A front suspension arm of a 100 kg robot vehicle swings about a fixed horizontal tube. The sleeve is the arm's bearing housing.

- It takes a flanged plastic bush in each end: 18 mm outside, 9 mm long including a flange of 24 x 1 mm.
- The bushes' flanges run between two thrust faces 59 mm apart. Total end play: 0.4 mm.
- Two 5 mm steel cheek plates join it to the arm. Their middle planes lie 5 mm ahead of the sleeve's middle and 20 mm behind it. They are cut to suit the sleeve.
- The opposite arm's sleeve lies parallel, its axis 28 mm away.
- Loads: 1.0 kN across the axis in a bump. At a kerb, 1.6 kN on each bush in opposite directions.
- Movement: 8°. Six a year.

The length follows from the end play: 59 - 2 x 1 - 0.4 = 56.6 mm.

The outside diameter has little freedom. It must back the 24 mm flanges, and it must stay well under 28 mm to clear the other sleeve. At 25 mm the flanges are fully supported and 3 mm stays free between the two. The wall is then 3.5 mm, ample for 1.6 kN.

S355 welds well to the cheek plates. The sleeve is turned from bar, with an 18 mm bore right through, so that one reamer passes both seats in a single run. The reaming comes after welding, because the cheeks' seams pull the bore out of round. Until then the bore is left at 17.7 mm, so that the reamer cuts all round; the program shows it finished. Lead-ins of 0.5 mm at both ends start the bushes straight. The bore and both end faces stay bare when the arm is powder coated: 0.08 mm of coat on each face would take 0.16 mm of the 0.4 mm end play.

CAD program (OpenSCAD, mm):

```openscad
// Arm sleeve.

$fn = 96;

EDGE = 0.5;  // lead-in chamfer
NOSE_GAP = 60;
BOSS_D = 25;
THRUST_SHIM = 0.5;
END_PLAY = 0.4;
BUSH_D = 18;
BUSH_FLANGE = 1;

ARM_PIVOT_L = NOSE_GAP - 2 * THRUST_SHIM;
SLEEVE_L = ARM_PIVOT_L - 2 * BUSH_FLANGE - END_PLAY;

// A through bore with a lead-in at each end.
function bore_line(d, start, end) = [
    [d / 2 + EDGE, start],
    [d / 2, start + EDGE],
    [d / 2, end - EDGE],
    [d / 2 + EDGE, end]
];

function round_line(d, start, end) = [
    [d / 2 - EDGE, start],
    [d / 2, start + EDGE],
    [d / 2, end - EDGE],
    [d / 2 - EDGE, end]
];

function reverse(points) = [for (i = [len(points) - 1 : -1 : 0]) points[i]];

// The section between a turned piece's outer and inner line, both with z rising.
module solid_of(outside, inside) {
    rotate_extrude()
        polygon(concat(outside, reverse(inside)));
}

solid_of(
    round_line(BOSS_D, -SLEEVE_L / 2, SLEEVE_L / 2),
    bore_line(BUSH_D, -SLEEVE_L / 2, SLEEVE_L / 2)
);
```
